A machine pedestal is closed by thin sheet covers. Between the corner posts, a cover's top edge needs something to be screwed to.

- The part sits under a flat steel ring, 20 mm wide, whose outer edge is flush with the cover's outer face. Datum: the ring's underside and that outer face.
- The cover is 1.5 mm thick, and its top edge is 1 mm below the ring. It has a 6.5 mm hole for an M5 button-head screw, 20 mm below the ring.
- The cover weighs about 9.5 kg and hangs on eight such screws, so about 12 N each, plus the push of a hand.
- Covers come off for service, so the thread is used repeatedly.
- Dry indoor hall. 320 a year.

The load is tiny, so the thread and the joint to the ring decide the shape. I laser-cut the lug from 6 mm S235 plate and weld its straight top edge under the ring, along the inner face only: the cover starts 1 mm below the ring, and a fillet on the outer face would hold it off. Six millimetres gives an M5 thread 1.2 diameters of engagement, which stands repeated use without a loose nut behind the cover.

The lug is 40 mm square. That leaves 40 mm of edge for the weld and puts the thread, 20 mm down, in the middle. It is drilled and tapped in a jig after welding, so the weld's pull can't shift the hole away from the cover's. The outer face lies 1.5 mm inside the ring's edge, so the cover ends up flush. The two lower corners are rounded to 8 mm.

The part in build123d (millimetres):

```python
"""Cover lug. y points up, and y = 0 is the ring's underside. z points out of the pedestal: the lug's back is at z = 0, and the cover's outer face at z = 7.5."""

import math
from typing import NamedTuple
from build123d import *

DOWN = (0, 0, -1)
BASE = (Align.CENTER, Align.CENTER, Align.MIN)
PITCH = {3: 0.5, 4: 0.7, 5: 0.8, 6: 1, 8: 1.25, 10: 1.5, 12: 1.75, 16: 2, 20: 2.5}
REAMING_STOCK = 0.3
FOOT_T = 25
PEDESTAL_TOP = 775
TOP_T, TOP_FRAME_T = 25, 15
TOP_UNDER = PEDESTAL_TOP - TOP_T
POST_L = TOP_UNDER - TOP_FRAME_T - FOOT_T
COVER_SCREW = 5
COVER_SCREW_Z = (45, 372, 715)
LUG_W, LUG_H, LUG_T = 40, 40, 6


class Bore(NamedTuple):
    """A drilled hole. depth: of the thread if it is tapped, else of the full diameter."""
    at: tuple
    along: tuple
    d: float
    depth: float
    kind: str = "plain"
    blind: bool = False
    pitch: float = 0
    sink: float = 0
    head: tuple = ()


def tapped(points, m, depth, along=DOWN, blind=False, pitch=0):
    return [Bore(p, along, m, depth, "tapped", blind, pitch or PITCH[m]) for p in points]


def core_depth(hole):
    """How deep a blind hole is drilled under its thread or its reamed length."""
    return hole.depth + (0.5 if hole.kind == "reamed" else 3 * hole.pitch)


def core_size(hole):
    return round(hole.d - (REAMING_STOCK if hole.kind == "reamed" else hole.pitch) + 0.001, 1)


def drill(holes):
    """Cuts the holes into the part that is being built, one pattern for each size."""
    for size in dict.fromkeys(h[2:] for h in holes):
        same = [h for h in holes if h[2:] == size]
        hole, mouths = same[0], [Plane(h.at, z_dir=h.along).location for h in same]
        with Locations(*mouths):
            Cylinder(hole.d / 2, hole.depth, align=BASE, mode=Mode.SUBTRACT)
            if hole.sink:
                Cone(hole.sink / 2, hole.d / 2, (hole.sink - hole.d) / 2, align=BASE, mode=Mode.SUBTRACT)
            if hole.head:
                Cylinder(hole.head[0] / 2, hole.head[1], align=BASE, mode=Mode.SUBTRACT)
            if hole.blind and hole.kind != "bored":
                r = core_size(hole) / 2
                Cylinder(r, core_depth(hole), align=BASE, mode=Mode.SUBTRACT)
                with Locations((0, 0, core_depth(hole))):
                    Cone(r, 0, r / math.tan(math.radians(59)), align=BASE, mode=Mode.SUBTRACT)


LUG_HOLES = tapped([(0, COVER_SCREW_Z[2] - FOOT_T - POST_L, LUG_T)], COVER_SCREW, LUG_T)

with BuildPart() as lug:
    Box(LUG_W, LUG_H, LUG_T, align=(Align.CENTER, Align.MAX, Align.MIN))
    fillet(lug.edges().filter_by(Axis.Z).group_by(Axis.Y)[0], 8)
    drill(LUG_HOLES)

result = lug.part
```
